- Takes 63 A through a circuit board, from a copper bar behind it to a copper link in front, so that the board's own copper carries none of it. The board only picks up its line voltage here.
- Datum: the bar's front face, z = 0. The bar is 12 mm wide.
- Spacers of its own hold the board, with its back at z = 6.0 and its front at z = 7.6. It has a 7.5 mm hole on the bush's axis.
- The link lies on the board's front and must be pressed against the bush.
- One M4 screw with a conical washer runs through link, bush and bar into an aluminium rib and clamps all three.
- A thyristor's gate lead, at another potential, passes 9.5 mm from the axis. At least 2.9 mm must stay free.
- Warm, fan-blown air; ten years without retightening.
- 18,000 a year.

The joint must keep its pressure for ten years, so no laminate may lie in the clamped stack: it creeps, and the contact would slacken. A spigot 7.4 mm across passes the board's 7.5 mm hole and ends level with its front at 7.6 mm, where the link rests on metal. The shoulder stops at 5.8 mm, 0.2 mm short of the board, so the screw's force goes from link to bush to bar.

The thinnest section is the spigot round its 4.5 mm screw hole: π/4 x (7.4² - 4.5²) = 27 mm², or 2.3 A/mm² at 63 A. Brass is ample for that.

The body is 9.5 mm across. It sits wholly on the 12 mm bar and leaves 4.75 mm to the gate lead.

C360 cuts freely, and at 18,000 a year cutting time counts. The body keeps the bar's own diameter; only spigot, bore and end faces are cut before parting off. Tin keeps the contact faces sound and lets the spigot be soldered to the board.

The part in CadQuery (millimetres):

```python
"""Line bush. Its spigot passes the board, so that link, bush and bar are screwed metal to metal."""

import cadquery as cq

BUSH_D = 9.5
BUSH_H = 7.6
BUSH_SPIGOT = 7.5
BUSH_SPIGOT_L = 1.8
CLEAR = {3: 3.4, 4: 4.5, 5: 5.5, 8: 9}
RUNNING_PLAY = 0.1

result = (
    cq.Workplane("XY")
    .circle(BUSH_D / 2)
    .extrude(BUSH_H - BUSH_SPIGOT_L)
    .faces(">Z")
    .workplane()
    .circle((BUSH_SPIGOT - RUNNING_PLAY) / 2)
    .extrude(BUSH_SPIGOT_L)
    .faces(">Z")
    .workplane()
    .hole(CLEAR[4])
)
```
